An air brake's ring piston needs something that draws it back when the air is released and keeps it from turning while it clamps. One flat part is to do both, without play.

- Fixed hub: face 56 mm across, with a 40 mm shaft turning in its middle; twelve M4 threads on a 50 mm circle.
- Piston: flat land from 114 to 141 mm across; twelve M3 threads on a 122 mm circle. Released, the land stands 0.5 mm in front of the hub's face; clamped, 1.2 mm.
- Pull on the released piston: more than its seals' drag, estimated at 120 N. Clamped, under 400 N, as it is lost to the brake.
- Torque from the piston, with the air at its highest, 10.3 bar: up to 0.15 × 14.5 kN × 72 mm = 157 N m.
- Turning screw heads pass 3.9 mm in front of the hub's face.
- It flexes at every indexing move, in oil or dry.
- Three brakes per table, 600 a year.

The part must be soft along the axis and stiff about it, which suits a slotted flat disc. It is laser-cut from 1 mm hard spring steel strip, 130 mm outside, with a 42 mm hole that clears the shaft.

Six slots, 4 mm wide and 94° long between the centres of their round ends, lie in two circles of 66 and 106 mm, three in each, staggered by 60°. The ring between them hangs on bridges that alternate inside and out, so it can bend and twist. All slots lie in the free span between hub and piston.

Released, the disc is already bent by 0.5 mm, which holds the piston on its stop. I estimate 125 N there and 325 N when clamped; both must be tested, since the first is barely above the seals' drag.

The torque passes three inner bridges, each 11 mm wide. 157 N m at 33 mm radius is 4.8 kN, or about 145 MPa of shear in them. Screws at both rims leave no play.

Edges and slot ends are polished, as fatigue cracks would start there.

The model, in build123d:

```python
"""Spring disc. Two staggered rows of slots leave a ring that bends easily and still carries the piston's torque: 125 N on the stop, 325 N clamped."""

from build123d import *

CLEAR = {3: 3.4, 4: 4.5, 5: 5.5, 6: 6.6, 8: 9, 10: 11, 12: 13, 20: 20.3, 32: 32.3}  # screws and glands
TAIL_D = 40
SPRING_T, SPRING_D, SPRING_INNER_PCD, SPRING_OUTER_PCD, SPRING_SCREWS = 1, 130, 50, 122, 12
SPRING_SLOT_PCDS, SPRING_SLOTS, SPRING_SLOT_ARC, SPRING_SLOT_W = (66, 106), 3, 94, 4


def make_ring_blank(outer, inner, thickness, circles):
    with BuildPart() as disc:
        with BuildSketch():
            Circle(outer / 2)
            Circle(inner / 2, mode=Mode.SUBTRACT)
            for pcd, count, d in circles:
                with PolarLocations(pcd / 2, count):
                    Circle(CLEAR[d] / 2, mode=Mode.SUBTRACT)
        extrude(amount=thickness)
    return disc.part


blank = make_ring_blank(SPRING_D, TAIL_D + 2, SPRING_T, [(SPRING_INNER_PCD, SPRING_SCREWS, 4), (SPRING_OUTER_PCD, SPRING_SCREWS, 3)])
with BuildPart() as disc:
    add(blank)
    with BuildSketch():
        for k in range(2 * SPRING_SLOTS):
            start = 180 * k / SPRING_SLOTS - SPRING_SLOT_ARC / 2
            SlotArc(Edge.make_circle(SPRING_SLOT_PCDS[k % 2] / 2, start_angle=start, end_angle=start + SPRING_SLOT_ARC), SPRING_SLOT_W)
    extrude(amount=SPRING_T, dir=(0, 0, 1), mode=Mode.SUBTRACT)

result = disc.part
```
